Each drive wheel of a mobile robot is pressed to the floor by a coil spring under a fixed bridge. This piece seats the spring's upper end, keeps the spring upright, and carries the rubber buffer that ends the wheel's upward travel.

Measured downward from the bridge's underside, on the spring's axis:
- bridge: 15 mm thick, with a 6.6 mm hole on the axis;
- spring: 32 mm outside, 25 inside; its lower seat lies at 74, and it must be 70 long at rest;
- spring force: 337 N at rest, 396 N with the wheel 9 mm up;
- buffer: 20 mm across, 20 high, on an M6 stud 12 long. It must meet the spring's lower seat after 9 mm of travel.

The air is dry, with some floor dust. 400 a year.

Two lengths follow from the travel. The spring needs 70 of the 74 mm, which leaves a 4 mm flange. The buffer's face must stand 9 mm off the lower seat, so the post ends at 74 − 9 − 20 = 45 mm.

It is round and carries only compression, so I turn it from 6061 bar. The flange is 34 mm across, 1 mm wider all round than the spring. It lies flat on the bridge, so the spring's 396 N go straight through it without bending it.

The stem is 22 mm thick. That leaves 1.5 mm to the coils, enough to guide them without rubbing, and a 1 mm chamfer leads the spring on. Each end has an M6 thread 14 mm deep: the upper for a screw through the bridge, the lower for the buffer's 12 mm stud. Even with the drill's run-out, about 8 mm of solid metal remain between them.

CAD program (CadQuery, mm):

```python
"""Spring post."""

import cadquery as cq

PITCH = {3: 0.5, 4: 0.7, 5: 0.8, 6: 1, 8: 1.25, 10: 1.5, 12: 1.75}  # ISO metric coarse
WHEEL_D = 200
AXLE_Z = WHEEL_D / 2
HUB_LIP = 3
WHEEL_TRAVEL = 9  # between the buffers, each way
BALL_BUSH = (32, 80)
SPRING_FITTED = 70
SPRING_RECESS = 4
SPRING_FLANGE = 4
BUFFER_H = 20
SPRING_Z = AXLE_Z + BALL_BUSH[1] / 2 + HUB_LIP - SPRING_RECESS
BRIDGE_Z = SPRING_Z + SPRING_FITTED + SPRING_FLANGE
SPRING_POST_L = BRIDGE_Z - SPRING_Z - WHEEL_TRAVEL - BUFFER_H


def turned(*profile):
    """A body of revolution about z, from its (radius, z) corners."""
    return cq.Workplane("XZ").polyline(profile).close().revolve(360, (0, 0, 0), (0, 1, 0))


def tapped(d, depth):
    """Blind threads, drilled three pitches deeper."""
    core, deep = (d - PITCH[d]) / 2, depth + 3 * PITCH[d]
    return turned((0, 0), (d / 2, 0), (d / 2, -depth), (core, -depth), (core, -deep), (0, -deep - 0.6 * core))


def spring_post_profile():
    return [(10, -SPRING_POST_L), (11, 1 - SPRING_POST_L), (11, -SPRING_FLANGE), (17, -SPRING_FLANGE), (17, 0)]


thread = tapped(6, 14)
post = (
    turned((0, -SPRING_POST_L), *spring_post_profile(), (0, 0))
    .cut(thread)
    .cut(thread.rotate((0, 0, 0), (1, 0, 0), 180).translate((0, 0, -SPRING_POST_L)))
)

result = post
```
